- This is the floor of a wheeled outdoor load-bank cabinet. It closes the underside and ties the frame, the castors and the fork base together.
- The wall skins leave a space of 1,197 mm (length) x 1,297 mm (width). Positions below are from its middle.
- Frame rails and corner posts, 30 mm wide, stand along all four edges.
- Four castors are centred at ±536 mm lengthwise and ±592 mm across. Each sits under a 6 mm steel pad and has four M8 x 12 bolts, 84 x 72 mm apart, put in from below through its 4 mm plate.
- A fork base covers the underside to ±350 mm lengthwise.
- The cabinet may weigh 500 kg. On uneven ground two castors can carry it all, 2,450 N each.
- Spray and condensate must run out to the ground, at -20 to 50 °C.
- 200 a year.

The floor has to fill the space between the skins and give the castor bolts a hold. It is one flat sheet of S235, 1,197 x 1,297 x 2 mm, laser cut and powder coated with the cabinet. Being flat, it can be welded to the rails above and to the fork base below without packing.

**Castor threads.** Each bolt stands 12 - 4 = 8 mm above its castor plate. The 6 mm pad and the 2 mm floor are welded together and then tapped in one, so the M8 thread is 8 mm long, one full diameter. The bolt's tip ends level with the floor and does not lift the rail or post above it. No loose nuts are needed where the frame covers the holes.

**Drains.** Six 6 mm holes lie at ±420 mm lengthwise, and at 0 and ±500 mm across. That is 70 mm outside the fork base, so water drops to the ground and does not collect in the base.

The part in FreeCAD (millimetres):

```python
"""Floor."""

import FreeCAD as App
import Part
from FreeCAD import Vector

SKIN = 1.5
STOUT = 2
LENGTH, WIDTH = 1200, 1300
INSIDE_L, INSIDE_W = LENGTH - 2 * SKIN, WIDTH - 2 * SKIN
DRAIN_D, DRAIN_PITCH = 6, (840, 500)  # for spray and condensate
CORNERS = ((-1, -1), (1, -1), (1, 1), (-1, 1))
CASTOR_X, CASTOR_Y = 536, 592
CASTOR_HOLES = (84, 72)


def grid(across, up, columns=2, rows=2):
    return [((i - (columns - 1) / 2) * across, (j - (rows - 1) / 2) * up) for j in range(rows) for i in range(columns)]


def hole(x, y, radius):
    return Part.makeCylinder(radius, STOUT + 2, Vector(x, y, -STOUT - 1))


CASTORS = [(i * CASTOR_X, j * CASTOR_Y) for i, j in CORNERS]
CASTOR_BOLTS = [(cx + x, cy + y) for cx, cy in CASTORS for x, y in grid(*CASTOR_HOLES)]

piece = Part.makeBox(INSIDE_L, INSIDE_W, STOUT, Vector(-INSIDE_L / 2, -INSIDE_W / 2, -STOUT))
holes = [hole(x, y, 8 / 2) for x, y in CASTOR_BOLTS]  # the castor pad's thread runs on through the floor
holes += [hole(x, y, DRAIN_D / 2) for x, y in grid(*DRAIN_PITCH, 2, 3)]

result = piece.cut(holes)
Part.show(result)
```
